A road roller's drum frame needs ballast at its nose. This piece is the front half of that ballast, and it also ties the two side frames together. Thirty are needed a year.

Datum: its lower front edge at mid-width; x runs back, y across, z up.

- Weigh at least 1.5 t.
- Side frames: inner faces at y = ±1,143.8, less about 3 mm of packing at each end. Each frame has 25 mm holes for this piece at x/z = 65/105, 75/320 and 85/535.
- The side frames' front edges are 632 mm high; stay within that height.
- A second ballast piece lies directly behind. Together they may reach back to x = 350.
- A sensor mast stands against the front face, with 11 mm holes at y = ±45, z = 410 and 590.
- Load: its own weight at 3 g.
- Outdoors, in mud and rain.

Weight is the job here, so I want solid steel and as little work on it as possible. A casting would need a pattern for thirty pieces a year. I saw a block from 152.4 mm S235 plate instead, 625 mm high and 2,281.5 mm long. It weighs 0.1524 x 0.625 x 2.2815 x 7,850 = 1,706 kg. Its thickness leaves most of the 350 mm for the piece behind, to which it is welded along the edges.

The length leaves 3 mm for packing at each end, so the block needs no exact fit between the frames. Three M24 threads, 48 mm deep, go into each end. At 3 g the block pulls with 50 kN, or 8.4 kN on each of six bolts. Four M10 threads, 18 mm deep, in the front face take the mast. The block stays square, with no other machining, and is painted.

CAD program (CadQuery, mm):

```python
"""Front beam."""

import math
import cadquery as cq


def tan(a):
    return math.tan(math.radians(a))


T3 = 3.04
T38 = 38.1
T152 = 152.4
SIDES = (-1, 1)  # left, right
PITCH = {3: 0.5, 5: 0.8, 6: 1, 8: 1.25, 10: 1.5, 12: 1.75, 16: 2, 20: 2.5, 24: 3}
RUN_OUT = 3  # pitches of drilled hole under a blind thread
FRAME_Y = 1220
FRAME_IN = FRAME_Y - 2 * T38  # a side plate is two plates welded together
FRONT_BEAM = (2 * T152, 625)
NOSE_BOLTS = [(65, 105), (75, 320), (85, 535), (255, 90), (255, 340), (255, 585)]  # from the front beam's lower front corner
SCRAPER_BOLTS = 5
SCRAPER_PITCH = 480
FRONT_SCRAPER_AT = 240
MAST_BOLT_PITCH = 90
MAST_BOLT_DROPS = (35, 215)


def facing(point, way):
    return cq.Plane(origin=point, normal=way).location


def tapped_holes(body, d, depth, places):
    """Holes that end in the drill's point; a tapped one runs on at its core size."""
    core, end = tap_drill(d), depth + RUN_OUT * PITCH[d]
    tool = (
        cq.Workplane("XZ")
        .polyline([
            (0, 0),
            (d / 2, 0),
            (d / 2, -depth),
            (core / 2, -depth),
            (core / 2, -end),
            (0, -end - core / 2 / tan(59)),
        ])
        .close()
        .revolve(360, (0, 0, 0), (0, 1, 0))
        .val()
    )
    for at in places:
        body = body.cut(cq.Workplane(obj=tool.moved(at)))
    return body


def tap_drill(d):
    return {8: 6.8, 12: 10.2}.get(d, d - PITCH[d])


def scraper_rows():
    return [(k - (SCRAPER_BOLTS - 1) / 2) * SCRAPER_PITCH for k in range(SCRAPER_BOLTS)]


def mast_bolts():
    """Across the face that carries a mast, and down from its top edge."""
    return [(side * MAST_BOLT_PITCH / 2, -drop) for drop in MAST_BOLT_DROPS for side in SIDES]


# This block and the one behind it are welded along their edges, and their weight loads the drum.
# The holes at x = 240 and 255 belong to the one behind, and miss this one
half, height = FRAME_IN - T3, FRONT_BEAM[1]
plate = cq.Workplane("XY").box(T152, 2 * half, height, centered=(False, True, False))
plate = tapped_holes(plate, 24, 48, [facing((x, side * half, z), (0, side, 0)) for side in SIDES for x, z in NOSE_BOLTS])
plate = tapped_holes(plate, 20, 36, [facing((FRONT_SCRAPER_AT, y, 0), (0, 0, -1)) for y in scraper_rows()])
plate = tapped_holes(plate, 10, 18, [facing((0, y, height + z), (-1, 0, 0)) for y, z in mast_bolts()])

result = plate
```
